This member lies flat along the inner side of a right leg and, with another on the outer side, holds the knee bent by 60°. All positions are from its corner at the knee, on the centre line.

- Four bands, 55 mm wide and 1.5 mm thick, cross it nearly square: 107 and 213 mm up the thigh, 78 and 266 mm down the shin.
- Each band has one end that stays attached for good. The other is threaded and pulled tight at each wearing. Both are anchored at this member, toward the front.
- Load: 30 N·m at the knee on this member, either way, and as much on the outer one. The leg pushes on each thigh band with 577 N and on each shin band with 323 N; this member takes half.
- It must end within 300 mm up the thigh and 350 mm down the shin, to clear groin and ankle.
- Webbing must not chafe on it. Sweat, indoor use.
- Two a year, made to measure.

I rout it from 9 mm birch plywood: light, easily cut to each wearer's measurements, and free of tooling. Varnish keeps sweat out.

Each band gets two slots, 64 mm long. Counted from the front edge there is a 13 mm web, a 6 mm slot that both ends share, a 13 mm bar and a 4 mm slot. The fixed end goes round the web and the loose one round the bar. Half a thigh band's push bends the web with about 289 × 64 / 12 = 1,540 N·mm, or 6 MPa.

The slots and bars take 36 mm, so the member is 58 mm wide at the corner and tapers by 1 in 50 on each edge. Behind the last slot 10 to 19 mm of wood remains. Across the rounded knee it is 55 mm wide: 30,000 / 4,540 = 6.6 MPa as a straight beam. The tight curve raises that at the rear edge to 6.6 × 1.26 = 8.3 MPa. Through the slots 78 mm down the shin the stress is a little over 7. The knee's radii are 120 mm in front and 60 mm behind. The front one runs out beside the calf band's slot, whose web loses less than 0.5 mm.

The arms are 260 and 310 mm long. All edges, slots included, are rounded 1.5 mm for the webbing.

The model, in CadQuery:

```python
"""Inner stay."""

from math import cos, radians, sin
import cadquery as cq

THIGH_LEAN, SHIN_LEAN = 24, 36  # from upright; both knees are locked at their sum
BEND = radians(THIGH_LEAN + SHIN_LEAN)
thigh, shin, width, taper, inside_r, outside_r, end_r = 260, 310, 58, 1 / 50, 60, 120, 15
PLY, EDGE_R = 9, 1.5
SLOT, SHARED_SLOT = 4, 6  # for one tape, and for both ends of a strap
BAND_WIDTH, BAND_SLOT, BAND_WEB = 55, 64, 13  # length of its slots, the wood of a web or bar
BANDS = {"Upper thigh": 213, "Lower thigh": 107, "Calf": -78, "Ankle": -266}  # where the stay meets them, from the knee (thigh +, shin -)


def half_width(along):
    return width / 2 - taper * abs(along)


def on_arm(along, x=0):
    """In the side view, with the thigh arm upright."""
    lean = 0 if along > 0 else BEND
    return x * cos(lean) + along * sin(lean), along * cos(lean) - x * sin(lean)


def knee_corner(way):
    """Where the two arms' front (1) or rear (-1) edges meet."""
    half = BEND / 2
    reach = way * (width / 2) / (cos(half) - way * taper * sin(half))
    return reach * cos(half), -reach * sin(half)


def arm_end(along):
    return [on_arm(along, way * half_width(along)) for way in (1, -1)]


def walls(along):
    """From the centre line toward an edge: the outer and inner wall of the slot behind the web, and of the second slot behind the bar."""
    outer = half_width(along) - taper * BAND_WIDTH / 2 - BAND_WEB
    inner = outer - SHARED_SLOT
    return outer, inner, inner - BAND_WEB, inner - BAND_WEB - SLOT


corners = [knee_corner(1), *arm_end(thigh), knee_corner(-1), *arm_end(-shin)[::-1]]
radii = [outside_r, end_r, end_r, inside_r, end_r, end_r]

piece = cq.Workplane("XZ").polyline(corners).close().extrude(PLY)
for (x, z), radius in zip(corners, radii):
    corner = cq.selectors.NearestToPointSelector((x, -PLY / 2, z))
    piece = piece.edges("|Y").edges(corner).fillet(radius)

for along in BANDS.values():
    lean = 0 if along > 0 else BEND
    arm = cq.Plane(origin=(0, 0, 0), xDir=(cos(lean), 0, -sin(lean)), normal=(0, -1, 0))
    outer, inner, bar, back = walls(along)
    for x, slot_width in (((outer + inner) / 2, SHARED_SLOT), ((bar + back) / 2, SLOT)):
        piece = piece.cut(cq.Workplane(arm).pushPoints([(x, along)]).slot2D(BAND_SLOT, slot_width, 90).extrude(PLY))

piece = piece.faces("|Y").edges().fillet(EDGE_R)  # every edge that a strap is drawn over or the leg meets

result = piece
```
